Main link of a robot arm, from shoulder to elbow. Origin: shoulder axis in the arm's mid-plane; x to the elbow, z to the front, mm.

- Shoulder reducer's output, from the front: end face at z = 68, pilot 118, twelve M6 on 88; a 6 mm dowel on 88 at -105°; a 57 bore for a cable sleeve.
- Elbow reducer at x = 440: seat z = 28, facing front, body 115, flange 147, twelve M5 on 132.
- Its servo at x = 302.5, hanging to the back: 104 square flange, front face at z = 36, four M6 at 84 square, sliding ±3 along x. Its brake, 71 across, and its encoder reach forward to z = 66. A cam on an M5 at x = 365, seated at z = 12 and facing back, tightens the belt.
- Covers close front and back at z = ±48, over 0.8 mm seals, each with 26 M4. Two 12 mm dowels, at (358, -65.5) and (98, -78.8), carry the elbow stop's force from the front cover into the link.
- Behind the web: cable clips on M5 at (60, 16, -6) and (232, -45, -22), and a coupler bracket on two M4 at (150, ±14, 14).
- A 6 mm gauge pin sets the shoulder's zero, on radius 100 at 34.5°.
- A 24 mm steel striker stands forward from z = 66, on radius 103 at 11°. A crash loads it with 17.7 kN (estimate), 21 mm further out.
- Shoulder torque: 205 N m steady, 560 peak.
- 60 a year; dusty air.

One drive has to hang inside this link and another to carry it, with both sides open for assembly. That is a casting: A356 in sand, parted in its web, heat-treated to T6 and milled from both sides.

The section is an I on its side: side walls of 4.5 mm at the rims, which draft thickens to as much as 7 at the web, and a 5 mm web at z = 21 to 26, close to the elbow reducer's seat. Round the shoulder hub the web is 10 mm thick over a disc of 224. Steady torque stresses the walls by only about 3 MPa, so casting sets them.

The hub has a 2.5 mm recess that centres it on the output, and a 10 mm floor for the screws. The servo hangs in a bay with four posts.

The striker is pressed 32 mm deep into a ribbed boss of 50. In a crash its mouth sees about 17,700 / (24 × 32) + 6 × 17,700 × 37 / (24 × 32²) = 183 MPa, close to what the alloy bears, so the seat is checked after one.

CAD program (CadQuery, mm):

```python
"""Upper arm body. J2 is the shoulder, J3 the elbow."""

import math
import cadquery as cq


def polar(r, angle, centre=(0, 0)):
    return centre[0] + r * math.cos(math.radians(angle)), centre[1] + r * math.sin(math.radians(angle))


def ring(pcd, count, start=0, centre=(0, 0)):
    return [polar(pcd / 2, start + 360 * k / count, centre) for k in range(count)]


def corners(length, width, centre=(0, 0)):
    return [(centre[0] + i * length / 2, centre[1] + j * width / 2) for i, j in ((1, 1), (-1, 1), (-1, -1), (1, -1))]


def lean(height, degrees=1.5):
    """How far a drafted wall leans over its height."""
    return height * math.tan(math.radians(degrees))


UPPER_L = 440
PITCH = {4: 0.7, 5: 0.8}
M6_CLEAR = 6.6  # ISO 273
LEAD_IN = 0.5
DOWELS, DOWEL_TIGHT, DOWEL_SLIP, DOWEL_SLOT = {4: 10, 6: 20, 8: 24, 12: 30}, -0.02, 0.03, 2  # ISO 2338 by diameter; a second dowel only clocks, in a slot
GAUGE_D = 6  # an H7 hole that lines up with one in the shoulder at zero, and takes a gauge pin while the encoder is set
REGISTER = 2.5  # depth of the recess that centres a link on a reducer's output
STOCK = 3  # left on cast faces that are machined
BLEND = 2.5  # fillet at the root of a cast boss
CLAMP_HOLE = 6.8
HUB_WEB = 10  # what the output screws pass through
R40_OUT_Z, R40_SHAFT, R40_OUT_D, R40_OUT_PCD, R40_OUT_N, R40_PIN, R40_PIN_PCD = 30, 55, 118, 88, 12, 6, 88
R32_OD, R32_PCD, R32_N, R32_BODY = 147, 132, 12, 115
SERVO_OD, SERVO_SHIELD = 100, 8
BIG_BOLTS = 84
SLIDE = 3
BAY, BAY_WALL, BAY_ROOF, BAY_TOP, BAY_WINDOW, BAY_EYE, BAY_CAM_Z = (113, 110), 5, 10, 18, 66, 94, -16
CAM_D = 25
CAM_TAP = 10.5
BELT_PITCH, BELT_LENGTH, TEETH = 5, 475, 40
BELT_CENTRES = (BELT_LENGTH - TEETH * BELT_PITCH) / 2  # both pulleys are the same size
CLIP_ARM = 7
CLIP_OF_8 = 18
CLIP_OF_6 = 16
BREAK_SCREWS = [(15, -14), (15, 14)]
PAD = 2
STOP_D = 24
J2_BUFFER_R = 103
J3_BUFFER_R = 82
CHEEK_Y = -112
CARRIER_T = 14
J2_STOP_WAY = 11
J2_GAUGE = (100, 34.5)
UPPER_R1, UPPER_R2, UPPER_WAIST, UPPER_SPACES = 109, 86, 3000, 9  # waist: radius of the hollow sides; spaces: between the cover screws of one side
SCREW_INSET = 6.5
COVER_TAP = 10.5
LINK_WALL = 4.5
SCREW_BOSS = 10
GASKET_GAP = 0.8
UPPER_SEAM = 48
J3_SEAT, WEB, WEB_T, WEB_BOSS = 28, 26, 5, 14
WEB_DISC, WEB_DISC_Z = 224, 16  # the web is twice as thick round the J2 hub
J2_FACE = -CHEEK_Y - CARRIER_T - R40_OUT_Z
J2_HUB = 126
J2_CUP = 102
WEB_HOLE, WEB_HOLE_D = (196, 14), 76
WEB_CLAMPS = [(-80, 0), (70, 62), (70, -62), (205, 62), (205, -62)]
J3_BOSS = 176
STRIKER_SEAT = 32
STRIKER_BOSS = 50
STRIKER_RIB = 32
STRIKER_Z = 66
DOWEL_INSET = 20
DOWEL_BOSS = 30
FAR_DOWEL = 98
UPPER_CLIP, ELBOW_CLIP, UPPER_BREAK = (60, 0, -6), (232, -30, -22), (135, 0, 14)  # seats of the fittings behind the web


def drilled(points, z, d, depth, way=-1):
    """Holes that start at height z and go down, or up if way is 1."""
    return cq.Workplane("XY", origin=(0, 0, z)).pushPoints(points).circle(d / 2).extrude(way * depth)


def tapped(points, z, m, depth, way=-1):
    """Blind threads; the tap drill goes two pitches deeper."""
    return drilled(points, z, m, depth, way).union(drilled(points, z, m - PITCH[m], depth + 2 * PITCH[m], way))


def dowel_holes(points, z, d, fit):
    """Reamed holes; a blind one is 1 deeper than half its dowel."""
    return drilled(points, z, d + fit, DOWELS[d] / 2 + 1)


def clocking_slot(point, d, z, depth, way):
    """A slot that points at the axis: the register centres a link on its reducer, and the output's dowel only clocks it."""
    return slab(slot(DOWEL_SLOT, d + DOWEL_SLIP, point, math.degrees(math.atan2(point[1], point[0]))), z, z + way * depth)


def mouth(centre, z, d):
    """Lead-in chamfer of a bore."""
    height = LEAD_IN + 0.2
    return cq.Workplane(obj=cq.Solid.makeCone(d / 2 - 0.2, d / 2 + LEAD_IN, height, cq.Vector(*centre, z - height)))


def bosses(points, z_root, z_top, d):
    """Drafted cast bosses, d across at the top."""
    height = abs(z_top - z_root)
    cone = cq.Solid.makeCone(d / 2 + lean(height), d / 2, height, cq.Vector(0, 0, z_root), cq.Vector(0, 0, math.copysign(1, z_top - z_root)))
    return cq.Workplane("XY").pushPoints(points).eachpoint(lambda loc: cone.moved(loc), True)


def posts(points, z_face, z_top, d):
    """Drafted cast bosses that blend into the face that they stand on."""
    root = d / 2 + lean(abs(z_top - z_face))
    z_foot = z_face - math.copysign(1, z_top - z_face)
    section = (
        cq.Sketch()
        .polygon([(0, z_top), (d / 2, z_top), (root, z_face), (root + BLEND + 0.3, z_face), (root + BLEND + 0.3, z_foot), (0, z_foot), (0, z_top)])
        .vertices(cq.selectors.NearestToPointSelector((root, z_face, 0)))
        .fillet(BLEND)
    )
    post = cq.Workplane("XZ").placeSketch(section).revolve(360, (0, 0, 0), (0, 1, 0)).val()
    return cq.Workplane("XY").pushPoints(points).eachpoint(lambda loc: post.moved(loc), True)


def cross_rib(centre, angle, length, width, z_face, z_top):
    """A drafted cast rib with round ends, blended into the face that it stands on."""
    root = width + 2 * lean(z_top - z_face)
    rib = slab(slot(length, root, centre, angle), z_face, z_top, 1.5)
    rib = rib.union(slab(slot(length, root + 2 * BLEND + 0.6, centre, angle), z_face - 1, z_face))
    shoulder = rib.faces("|Z").faces(">Z[-2]").val()
    return rib.newObject(shoulder.innerWires()[0].Edges()).fillet(BLEND)


def slab(profile, z0, z1, taper=0):
    """A profile extruded from z0 to z1; with a taper it narrows toward z1."""
    solid = profile.extrude(abs(z1 - z0), taper=taper)
    if z1 < z0:
        solid = solid.mirror("XY")
    return solid.translate((0, 0, z0))


def rounded_box(size, radius, centre=(0, 0)):
    return cq.Workplane("XY").pushPoints([centre]).placeSketch(cq.Sketch().rect(*size).vertices().fillet(radius))


def slot(length, width, centre=(0, 0), angle=0):
    """A slot with its length between the centres of its ends."""
    return cq.Workplane("XY").pushPoints([centre]).slot2D(length + width, width, angle)


def clip_screw(size):
    return size / 2 + CLIP_ARM


def waist_centre():
    x = ((UPPER_WAIST + UPPER_R1) ** 2 - (UPPER_WAIST + UPPER_R2) ** 2 + UPPER_L ** 2) / (2 * UPPER_L)
    return cq.Vector(x, math.sqrt((UPPER_WAIST + UPPER_R1) ** 2 - x * x), 0)


def tangent_points(inset):
    centre, end = waist_centre(), cq.Vector(UPPER_L, 0, 0)
    return centre.normalized() * (UPPER_R1 - inset), end + (centre - end).normalized() * (UPPER_R2 - inset)


def half_width(x, inset):
    centre = waist_centre()
    return centre.y - math.sqrt((UPPER_WAIST + inset) ** 2 - (x - centre.x) ** 2)


def link_outline(inset=0):
    a, b = [(point.x, point.y) for point in tangent_points(inset)]
    middle = (a[0] + b[0]) / 2
    side = half_width(middle, inset)
    return (
        cq.Workplane("XY")
        .moveTo(*a)
        .threePointArc((inset - UPPER_R1, 0), (a[0], -a[1]))
        .threePointArc((middle, -side), (b[0], -b[1]))
        .threePointArc((UPPER_L + UPPER_R2 - inset, 0), b)
        .threePointArc((middle, side), a)
        .close()
    )


def cover_screws():
    """Evenly spaced along both sides, and every 45 degrees round the ends."""
    step = UPPER_L / UPPER_SPACES
    side = [(k * step, half_width(k * step, SCREW_INSET)) for k in range(1, UPPER_SPACES)]
    first = [polar(UPPER_R1 - SCREW_INSET, 90 + 45 * k) for k in range(5)]
    second = [polar(UPPER_R2 - SCREW_INSET, 45 * k - 90, (UPPER_L, 0)) for k in range(5)]
    return first + [(x, -y) for x, y in side] + second + side[::-1]


def chamber(rim, floor, radius):
    """A link's drafted room from past its rim down to its floor, less the bosses for the cover screws."""
    past = math.copysign(2 * STOCK, rim - floor)
    room = slab(link_outline(LINK_WALL - lean(abs(past), 1.05)), rim + past, floor, 1.05)
    room = room.faces("<Z" if past > 0 else ">Z").edges().fillet(radius)
    return room.cut(bosses(cover_screws(), floor - past, rim + 2 * past, SCREW_BOSS - 0.5))


ELBOW = (UPPER_L, 0)
J3_MOTOR = (UPPER_L - BELT_CENTRES, 0)
J3_MOTOR_BOLTS = corners(BIG_BOLTS, BIG_BOLTS, J3_MOTOR)
J3_CAM = (J3_MOTOR[0] + (SERVO_OD + CAM_D) / 2, 0)  # bears on the servo's housing
UPPER_RIM, UPPER_PARTING = UPPER_SEAM - GASKET_GAP, WEB - WEB_T / 2
UPPER_POSTS = [([(x, y + side * clip_screw(size))], z, 5) for (x, y, z), size, side in ((UPPER_CLIP, CLIP_OF_8, 1), (ELBOW_CLIP, CLIP_OF_6, -1))]
UPPER_POSTS += [([(UPPER_BREAK[0] + x, UPPER_BREAK[1] + y) for x, y in BREAK_SCREWS], UPPER_BREAK[2], 4)]
POST_TAP = 11  # of the posts for the harness's fittings, which are listed with their height and thread
STRIKER = polar(J2_BUFFER_R, J2_STOP_WAY)
COVER_DOWELS = [(x, -half_width(x, DOWEL_INSET)) for x in (UPPER_L - J3_BUFFER_R, FAR_DOWEL)]
UPPER_PIN = polar(R40_PIN_PCD / 2, -120 + 180 / R40_OUT_N)  # half way between two of the output's screws
UPPER_GAUGE = polar(*J2_GAUGE)


def link_hub(link):
    """Register, dowel slot, screw holes and sleeve bore where a link sits on a reducer's output."""
    return (
        link.cut(clocking_slot(UPPER_PIN, R40_PIN, J2_FACE, HUB_WEB, -1))
        .cut(drilled([(0, 0)], J2_FACE, R40_OUT_D, REGISTER, 1))
        .cut(mouth((0, 0), J2_FACE + REGISTER, R40_OUT_D))
        .cut(drilled([(0, 0)], J2_FACE, R40_SHAFT + 2, HUB_WEB))  # takes the cable sleeve's head
        .cut(drilled(ring(R40_OUT_PCD, R40_OUT_N), J2_FACE, M6_CLEAR, HUB_WEB))
    )


def bay_outside():
    """A servo's bay as one drafted block, which runs into the reducer's pad."""
    size = (BAY[0] + 3 * BAY_WALL + 1, BAY[1] + 2 * BAY_WALL + 1)
    return slab(rounded_box(size, 14, (J3_MOTOR[0] + BAY_WALL / 2, 0)), J3_SEAT - PAD - 1, J3_SEAT + BAY_TOP, 1.5)


def bay_hollow():
    """The room for the shield, less the four posts that it is screwed to, and the window for brake and socket."""
    roof, top = J3_SEAT + BAY_ROOF, J3_SEAT + BAY_TOP
    return (
        slab(rounded_box(BAY, 9, J3_MOTOR), J3_SEAT - BAY_TOP, roof)
        .cut(bosses(J3_MOTOR_BOLTS, roof + 1, J3_SEAT + SERVO_SHIELD, 16))
        .union(slab(rounded_box((BAY_WINDOW, BAY[1]), 9, J3_MOTOR), roof, top))
        .union(slab(slot(2 * SLIDE, BAY_EYE, J3_MOTOR), roof, top))
    )


def upper_arm_cup():
    """The hollow of the J2 hub."""
    return bosses([(0, 0)], WEB_DISC_Z - 1, J2_FACE - HUB_WEB, J2_CUP)


def upper_arm_casting():
    """An I-section: the web lies near the front, with the J2 hub and the J3 servo's bay standing out of it."""
    bulge, under = lean(UPPER_RIM + UPPER_PARTING, 1.05), WEB - WEB_T

    front = chamber(UPPER_RIM, WEB, 3).cut(posts([(0, 0)], WEB, UPPER_RIM + 20, J2_HUB))
    for x, y in COVER_DOWELS:  # these bosses run out into the wall
        outline = slot(DOWEL_INSET, DOWEL_BOSS + 2 * lean(UPPER_RIM - under), (x, y - DOWEL_INSET / 2), 90)
        front = front.cut(slab(outline, under, UPPER_RIM + 20, 1.5))
    front = front.cut(bosses([ELBOW], under, J3_SEAT, J3_BOSS)).cut(bay_outside())

    rear = (
        chamber(-UPPER_RIM, under, 3)
        .cut(posts([ELBOW], under, WEB_BOSS, J3_BOSS))
        .cut(bosses([J3_CAM], under, J3_SEAT + BAY_CAM_Z, 14))
        .cut(posts([(0, 0)], under, WEB_DISC_Z, WEB_DISC))
    )
    for points, z, m in UPPER_POSTS:
        rear = rear.cut(posts(points, WEB_DISC_Z if points[0][0] < WEB_DISC / 2 else under, z, 12))

    casting = (
        slab(link_outline(-bulge), UPPER_PARTING, -UPPER_RIM, 1.05)
        .union(slab(link_outline(-bulge), UPPER_PARTING, UPPER_RIM, math.degrees(math.atan(bulge / (UPPER_RIM - UPPER_PARTING)))))
        .cut(front)
        .cut(rear)
        .union(bosses([(0, 0)], UPPER_PARTING, J2_FACE + REGISTER, J2_HUB + 1))
        .union(cross_rib(polar(J2_BUFFER_R - STRIKER_RIB / 2, J2_STOP_WAY), J2_STOP_WAY, STRIKER_RIB, STRIKER_RIB, WEB, STRIKER_Z - 2))
        .union(posts([STRIKER], WEB, STRIKER_Z, STRIKER_BOSS))
    )
    for z in (WEB + 1, under - 1):  # the window in the web, drafted both ways
        casting = casting.cut(bosses([WEB_HOLE], z, UPPER_PARTING, WEB_HOLE_D))
    return casting


arm = link_hub(upper_arm_casting().cut(upper_arm_cup()).cut(bay_hollow()))
arm = (
    arm.cut(dowel_holes(COVER_DOWELS, UPPER_RIM, 12, DOWEL_TIGHT))
    .cut(drilled([STRIKER], STRIKER_Z, STOP_D, STRIKER_SEAT))
    .cut(mouth(STRIKER, STRIKER_Z, STOP_D))
    .cut(drilled([UPPER_GAUGE], WEB, GAUGE_D, WEB - WEB_DISC_Z))
    .cut(drilled(WEB_CLAMPS, WEB, CLAMP_HOLE, WEB - WEB_DISC_Z))
    .cut(drilled([ELBOW], J3_SEAT, R32_OD + 2, UPPER_SEAM, 1))
    .cut(drilled([ELBOW], J3_SEAT, R32_BODY, J3_SEAT - WEB_BOSS))
    .cut(mouth(ELBOW, J3_SEAT, R32_BODY))
    .cut(drilled(ring(R32_PCD, R32_N, 0, ELBOW), J3_SEAT, 5, J3_SEAT - WEB_BOSS))
    .cut(drilled(J3_MOTOR_BOLTS, J3_SEAT, 6, BAY_TOP, 1))
    .cut(tapped([J3_CAM], J3_SEAT + BAY_CAM_Z, 5, CAM_TAP, 1))
)
for points, z, m in UPPER_POSTS:
    if m == 5:
        arm = arm.cut(tapped(points, z, m, POST_TAP, 1))
    else:
        arm = arm.cut(drilled(points, z, m, WEB - z, 1))
for way in (1, -1):
    arm = arm.cut(tapped(cover_screws(), -way * UPPER_RIM, 4, COVER_TAP, way))

result = arm
```
